One of two identical upright frame plates of a 25 kg spraying helicopter; each carries half its weight. 200 a year, at low cost. Positions are x/z: mm ahead of the mast / above ground.
- M4: 249/424, 249/369, 249/315, −218/325, 66/420, −75/426, −90/352, −180/352, 210/415; 79 and 207 at 442 and 472.
- M4, sliding 2 mm fore and aft: 112, 152, 192 at 273; 130.75, 162.75 at 491.
- M3: −221.5, −206.5, 112.5, 127.5 at 225 (landing gear); −55.5, −40.5, 30.5, 45.5 at 254; −60, 50 at 343; −222/268.
- Servo 20 × 40.4 at 227/316.4; M3 at 222, 232 by 291.65, 341.15.
- 17 mm straps: −36, 26 at 305 and 380. 16 mm straps: −202.5, −151.5 at 273 and 323.
- Cable ties: 244.5/300, 135/460; −130, −52, 10 at 428.
- Engine cylinder, 62 wide, at 146.75/345; its plug passes through.
- Hex key access at 182/308.
- Leads of ignition coil and servo pass through at 230/386.
- Ignition unit, 60 × 38, glued to the inner face at 62/281.
- Fuel tank inside, x −125 to 75, z 248 to 316; its level is read through the plate.
- Hot exhaust header inside, rising from 70/345 to −76/385 and level from there to −200.

Everything here is a hole in a flat plate or a patch of its face, so I cut it by laser from 3 mm 6061-T6, with no bends and no threads. Carbon laminate would be lighter but breaks the low-cost demand.

Fixed screws get 4.5 and 3.4 mm clearance holes. The five sliding ones get slots with 2 mm of travel. Because both plates are identical, each has the servo opening, 21.5 × 41.9 mm, and all the strap slots.

The lower edge drops to 219 mm only at the two landing-gear fixings and runs at 248 mm between them, so there is no spare metal there. A large window from x = 98 to 195 lets the spark plug through and air reach the cylinder. A small notch in its lower edge admits the hex key. The front strap position at 380 needs no slot of its own, since it falls in another window. The window from x = 205 to 234 passes the leads, the one from −138 to −50 beside the tank shows the fuel level, and two beside the exhaust header let its heat out. The plate stays whole behind the ignition unit. The remaining windows take out weight between the screw rows. All of them leave continuous bands of plate from the landing gear to the engine and gearbox fixings.

The part in FreeCAD (millimetres):

```python
"""Side plate, drawn flat: x is ahead of the mast, y is the height above ground (the brief's z), and the thickness runs from z = 0 to 3."""

import math
import FreeCAD as App
import Part
from FreeCAD import Vector

SIDES = (-1, 1)  # the two signs of a pair that lies either side of a middle
CLEAR = {3: 3.4, 4: 4.5, 5: 5.5, 6: 6.6}  # ISO 273 medium
SKID_D = 16
ARCH_X = (-214, 120)
ARCH_Z = 211
BLOCK = (24, 12, 12)  # corner block
BLOCK_PITCH = 15
PLATE_T = 3
FOOT_Z, BELLY_Z = ARCH_Z + SKID_D / 2, 248
SIDE_OUTLINE = [(-232, FOOT_Z, 3), (-198, FOOT_Z, 3), (-180, BELLY_Z, 10), (86, BELLY_Z, 10), (104, FOOT_Z, 3), (135, FOOT_Z, 3), (142, 260, 8), (244, 260, 14), (256, 282, 20),
                (256, 460, 8), (178, 499, 10), (100, 499, 10), (62, 480, 10), (20, 437, 10), (-150, 437, 10), (-195, 400, 10), (-232, 345, 10)]
SIDE_WINDOWS = [[(98, 312, 8), (195, 312, 8), (195, 400, 8), (174, 451, 8), (98, 451, 8)],  # cylinder
                [(22, 360, 4), (80, 360, 8), (80, 398, 8), (22, 398, 4)],  # exhaust header
                [(221, 431, 8), (243, 431, 8), (243, 453, 8), (221, 453, 8)],
                [(205, 374, 5), (234, 374, 5), (234, 406, 5), (205, 406, 5)],  # ignition leads
                [(-138, 268, 8), (-50, 268, 8), (-50, 330, 8), (-138, 330, 8)],  # fuel gauge window
                [(-23, 268, 6), (13, 268, 6), (13, 330, 6), (-23, 330, 6)], [(-23, 366, 6), (10, 366, 6), (10, 414, 6), (-23, 414, 6)],  # behind the bottle
                [(40, 308, 6), (82, 308, 6), (82, 332, 6), (40, 332, 6)],  # over the ignition unit
                [(-172, 366, 8), (-50, 366, 8), (-50, 410, 8), (-158, 410, 8), (-172, 397, 8)]]  # lets the header's heat out
SIDE_EYE = (178, 472, 22)
TIE_HOLE = 9  # from the edge that a cable tie goes round
LEAD_TIES = [(-130, 437, 1), (-52, 437, 1), (10, 437, 1), (135, 451, -1)]  # on the plate's top edge, and over the cylinder window
HOSE_TIE = (244.5, 300)
PACK, PACK_AT, PACK_STRAP, PACK_STRAP_W = (47, 96, 25), (-177, 298), 25, 16  # the flight battery, outside the left side plate
SPACERS = [(249, 424), (249, 369), (249, 315), (-218, 325)]
STANDOFFS = [(66, 420), (-75, 426), (-90, 352), (-180, 352)]
MODULE = 1.5
GEAR_TEETH = 61
PINION_TEETH = 17
LAY_X = MODULE * (GEAR_TEETH + PINION_TEETH) / 2
BELT_SPAN = 88.25
BELT_SET = 2  # engine and bridge slide so far in their slots to tension the belt
CRANK_X = LAY_X + BELT_SPAN
ENGINE_Z = 278
ENGINE_PLATE_T = 10
ENGINE_PLATE_SCREWS = (112, 152, 192)
BRIDGE_Z, BRIDGE_T, BRIDGE_SCREW_X = 487, 8, 16
COIL_AT = (210, 415)
THROTTLE_SERVO, THROTTLE_SLANT, THROTTLE_ARM = (227, 326.5), 65, 16  # the servo's axis, and the slope of its link
SERVO_LINK = 36
SERVO_L = 40.4
SERVO_W = 20
SERVO_AX = 10.1
EAR_PITCH = (49.5, 10)
HORN_L = 33
STRUT_FOOT = (-222, 268)
NOSE_Z = 457
NOSE_CLAMP_X = (79, 207)
NOSE_CLAMP_BOLT = 15
BOTTLE_X = -5
STRAP_Z = (305, 380)
STRAP_W = 17
STRAP_SLOT = 27
RAIL_X = (-48, 38)
CRADLE_Z = 355
CRADLE_SCREW = 55


def polar(r, angle):
    return r * math.cos(math.radians(angle)), r * math.sin(math.radians(angle))


def outline(points):
    """A face through corners (u, v, radius), each of them rounded."""
    spots, runs = [Vector(p[0], p[1], 0) for p in points], []
    for k, p in enumerate(points):
        here, radius = spots[k], p[2]
        back, ahead = (spots[k - 1] - here).normalize(), (spots[(k + 1) % len(spots)] - here).normalize()
        half = back.getAngle(ahead) / 2
        leg = radius / math.tan(half)
        runs.append([here + back * leg, here + (back + ahead).normalize() * (radius / math.sin(half) - radius), here + ahead * leg])
    edges = []
    for run, following in zip(runs, runs[1:] + runs[:1]):
        edges.append(Part.Arc(*run).toShape())
        edges.append(Part.LineSegment(run[-1], following[0]).toShape())
    return Part.Face(Part.Wire(edges))


def rounded_rectangle(x, y, width, height, radius):
    """A face centred on (x, y)."""
    u, v = width / 2, height / 2
    return outline([(x - u, y - v, radius), (x + u, y - v, radius), (x + u, y + v, radius), (x - u, y + v, radius)])


def slot(start, end, width):
    """A face with round ends, centred on start and end."""
    along = (end - start).normalize() * (width / 2)
    side = Vector(-along.y, along.x, 0)
    return Part.Face(Part.Wire([
        Part.LineSegment(start - side, end - side).toShape(),
        Part.Arc(end - side, end + along, end + side).toShape(),
        Part.LineSegment(end + side, start + side).toShape(),
        Part.Arc(start + side, start - along, start - side).toShape(),
    ]))


EAR_HOLES = [(SERVO_AX - SERVO_L / 2 + u * EAR_PITCH[0] / 2, v * EAR_PITCH[1] / 2) for u in SIDES for v in SIDES]
ENGINE_HOLES = [(x, ENGINE_Z - ENGINE_PLATE_T / 2) for x in ENGINE_PLATE_SCREWS]
BRIDGE_HOLES = [(CRANK_X + s * BRIDGE_SCREW_X, BRIDGE_Z + BRIDGE_T / 2) for s in SIDES]
NOSE_HOLES = [(x, NOSE_Z + s * NOSE_CLAMP_BOLT) for x in NOSE_CLAMP_X for s in SIDES]
FOOT_HOLES = [(x + s * BLOCK_PITCH / 2, FOOT_Z + BLOCK[2] / 2) for x in ARCH_X for s in SIDES]
RAIL_HOLES = [(x + s * BLOCK_PITCH / 2, BELLY_Z + BLOCK[2] / 2) for x in RAIL_X for s in SIDES]
CRADLE_HOLES = [(BOTTLE_X + s * CRADLE_SCREW, CRADLE_Z - 12) for s in SIDES]
THROTTLE_HOLES = [(THROTTLE_SERVO[0] + v, THROTTLE_SERVO[1] + u) for u, v in EAR_HOLES]
THROTTLE_LINK_WAY, THROTTLE_ARM_WAY = (Vector(*polar(1, a), 0) for a in (THROTTLE_SLANT, THROTTLE_SLANT + 90))
CARB_AXIS = Vector(*THROTTLE_SERVO, 0) - THROTTLE_LINK_WAY * SERVO_LINK + THROTTLE_ARM_WAY * (HORN_L - THROTTLE_ARM)
THROTTLE_BALL = CARB_AXIS + THROTTLE_ARM_WAY * THROTTLE_ARM

openings = [outline(w) for w in SIDE_WINDOWS]
openings.append(rounded_rectangle(THROTTLE_SERVO[0], THROTTLE_SERVO[1] + SERVO_AX - SERVO_L / 2, SERVO_W + 1.5, SERVO_L + 1.5, 2.2))
for s, z in ((-1, STRAP_Z[0]), (1, STRAP_Z[0]), (-1, STRAP_Z[1])):
    openings.append(rounded_rectangle(BOTTLE_X + s * (STRAP_SLOT + 4), z, 8, STRAP_W + 6, 2.2))
for s in SIDES:
    for v in SIDES:
        openings.append(rounded_rectangle(PACK_AT[0] + s * (PACK[0] / 2 + 2), PACK_AT[1] + v * PACK_STRAP, 4, PACK_STRAP_W + 4, 1.5))
openings.append(slot(THROTTLE_BALL, THROTTLE_BALL + Vector(0, 6, 0), 6))  # a notch for the key of the throttle's link screw
for x, z in ENGINE_HOLES + BRIDGE_HOLES:
    openings.append(slot(Vector(x - BELT_SET / 2, z, 0), Vector(x + BELT_SET / 2, z, 0), CLEAR[4]))

thickness = Vector(0, 0, PLATE_T)
cutters = [face.extrude(thickness) for face in openings]
cutters.append(Part.makeCylinder(SIDE_EYE[2] / 2, PLATE_T, Vector(SIDE_EYE[0], SIDE_EYE[1], 0)))
for x, z in SPACERS + STANDOFFS + NOSE_HOLES + [COIL_AT, HOSE_TIE] + [(x, z - s * TIE_HOLE) for x, z, s in LEAD_TIES]:
    cutters.append(Part.makeCylinder(CLEAR[4] / 2, PLATE_T, Vector(x, z, 0)))
for x, z in FOOT_HOLES + RAIL_HOLES + CRADLE_HOLES + THROTTLE_HOLES + [STRUT_FOOT]:
    cutters.append(Part.makeCylinder(CLEAR[3] / 2, PLATE_T, Vector(x, z, 0)))

plate = outline(SIDE_OUTLINE).extrude(thickness).cut(cutters).removeSplitter()

result = plate
Part.show(result)
```
